In a robot's wrist a short shaft takes 0.7 N m at up to 6,000 rpm from a belt pulley to a mitre gear, and 500 are needed a year. Along its axis from the wrist centre, the gear's 8 mm bore runs from 8 to 20 mm with two M3 set screws at 16, two 8 × 16 × 5 ball bearings, bonded to the shaft with retaining compound, lie at 20.5 to 25.5 and 39 to 44 mm, and the pulley's 8 mm bore runs from 44.5 to 58.5 mm with two M4 set screws at 47.5. The two set screws of each hub stand at a right angle to each other, 0.5 mm shims fill the gaps beside the bearings, the belt pulls with up to 110 N at 54.5 mm, and a cover closes the space at 61 mm.

All the bores are 8 mm, so the shaft is a plain 7.98 mm journal at each end with one collar between the bearings. The belt's pull stands still while the shaft turns, so on this loose fit the inner rings would creep; the compound holds them. The collar is 10 mm in diameter and 13.5 mm long. It fixes the distance between the inner rings, and everything else stacks up against it from the two ends.

The shaft runs from 10 to 58.5 mm. Each hub gets two flats, 0.5 mm deep and square to each other. The set screws press there, and the burrs they raise stay below the round, so the hubs still slide off, and the bearings too once heat has loosened their bond. The flats stop short of the bearing seats.

The weakest place is where the pulley's flats begin, at 45 mm. The belt bends it with 110 × 9.5 = 1,045 N mm, which on a 7 mm core is 31 MPa, with 10 MPa of torsion. C45 bears that easily. It is turned, given its flats and blackened.

The model, in CadQuery:

```python
"""Pinion shaft."""

import cadquery as cq

WIDTH = 6  # of the J6 belt
BELT_AT = -54.5  # middle of the belt, along its shafts
FLAT = 0.5
EDGE = 0.3
SLIP = 0.02
RIM = 1  # how far a pulley's teeth stand beyond its belt
BEARINGS = {"688": (8, 16, 5)}
MITRE_BACK = 20
SHIM = 0.5
CARRIER_END = -44


def two_flats(d, low, high):
    """What two flats for set screws take from a shaft, toward x and y."""
    toward_x = cq.Workplane("XY", origin=(d / 2 - FLAT, -d, low)).box(d, 2 * d, high - low, centered=False)
    toward_y = cq.Workplane("XY", origin=(-d, d / 2 - FLAT, low)).box(2 * d, d, high - low, centered=False)
    return toward_x.union(toward_y)


d, _, wide = BEARINGS["688"]
start = MITRE_BACK / 2
end = WIDTH / 2 + RIM - BELT_AT
journal = (d - SLIP) / 2
collar = (d + 2) / 2
collar_low = MITRE_BACK + SHIM + wide
collar_high = -CARRIER_END - wide

result = (
    cq.Workplane("XZ")
    .polyline([
        (0, start), (journal, start), (journal, collar_low), (collar, collar_low),
        (collar, collar_high), (journal, collar_high), (journal, end), (0, end),
    ])
    .close()
    .revolve(360, (0, 0), (0, 1))
    .edges("<Z or >Z").chamfer(EDGE)
    .edges(cq.selectors.RadiusNthSelector(-1)).chamfer(EDGE)
    .cut(two_flats(d, start, MITRE_BACK - 1))
    .cut(two_flats(d, 1 - CARRIER_END, end))
)
```
